Seven of these posts hold a robot's removable load deck above an aluminium rim, so 420 are needed a year. Each stands at a 14.2 mm hole in the 6 mm rim, 398 mm from the robot's middle square to the nearest wall, and carries the deck's underside 21 mm above the rim's top; an M6 x 16 screw comes down through the 6 mm deck, which is taken off for service, and up to 500 N presses on the post. A sealing strip on the rim has its inner face 409.5 mm from the middle.

The sealing strip leaves 11.5 mm outward from the hole's centre, so the post is 22 mm in diameter and clears it by 0.5 mm. That leaves no room for a weld bead, so the 3 mm fillet runs only round the half of the shoulder that faces the robot's middle. The post is turned from 6061-T6 bar, which welds to the aluminium rim, and parted off.

A 14 mm spigot, 6 mm long with a 0.5 mm lead-in, drops into the rim's hole and sets the position, so welding needs no jig. The shoulder sits on the rim and sets the height of 21 mm.

The screw reaches 10 mm below the deck, so the M6 thread is 12 mm deep. It is tapped after welding, when heat and spatter can no longer spoil it. The 5 mm core hole runs right through, which leaves no blind pocket for chips.

The part in build123d (millimetres):

```python
"""Deck boss."""

from build123d import *

PLATE = 6
CORE = {3: 2.5, 4: 3.3, 5: 4.2, 6: 5, 8: 6.8, 10: 8.5}
LEAD_IN = 0.5
WALL_TOP = 480
BOSS_D, BOSS_SPIGOT, BOSS_THREAD = 22, 14, 12
LOAD_Z, MAT_T = 510, 3
DECK_TOP = LOAD_Z - MAT_T
DECK_Z = DECK_TOP - PLATE


def boss(plane, spots, d, height, mode=Mode.ADD):
    """Extrudes a circle at each spot of a plane."""
    with BuildSketch(plane) as outline:
        with Locations(*spots):
            Circle(d / 2)
    extrude(outline.sketch, amount=height, mode=mode)


def drill(plane, spots, d, depth):
    boss(plane, spots, d, -depth, Mode.SUBTRACT)


def spin(profile, mode=Mode.ADD):
    """Revolves (diameter, z) corners about z."""
    with BuildSketch(Plane.XZ) as section:
        Polygon(*[(d / 2, z) for d, z in profile], align=None)
    revolve(section.sketch, Axis.Z, mode=mode)


O = [(0, 0)]
TOP = Plane.XY.offset
BOSS_H = DECK_Z - WALL_TOP
BOSS_PROFILE = [(BOSS_SPIGOT - 2 * LEAD_IN, -PLATE), (BOSS_SPIGOT, LEAD_IN - PLATE), (BOSS_SPIGOT, 0), (BOSS_D, 0), (BOSS_D, BOSS_H)]

with BuildPart() as post:
    spin([(CORE[6], -PLATE), *BOSS_PROFILE, (CORE[6], BOSS_H)])
    drill(TOP(BOSS_H), O, 6, BOSS_THREAD)

result = post.part
```
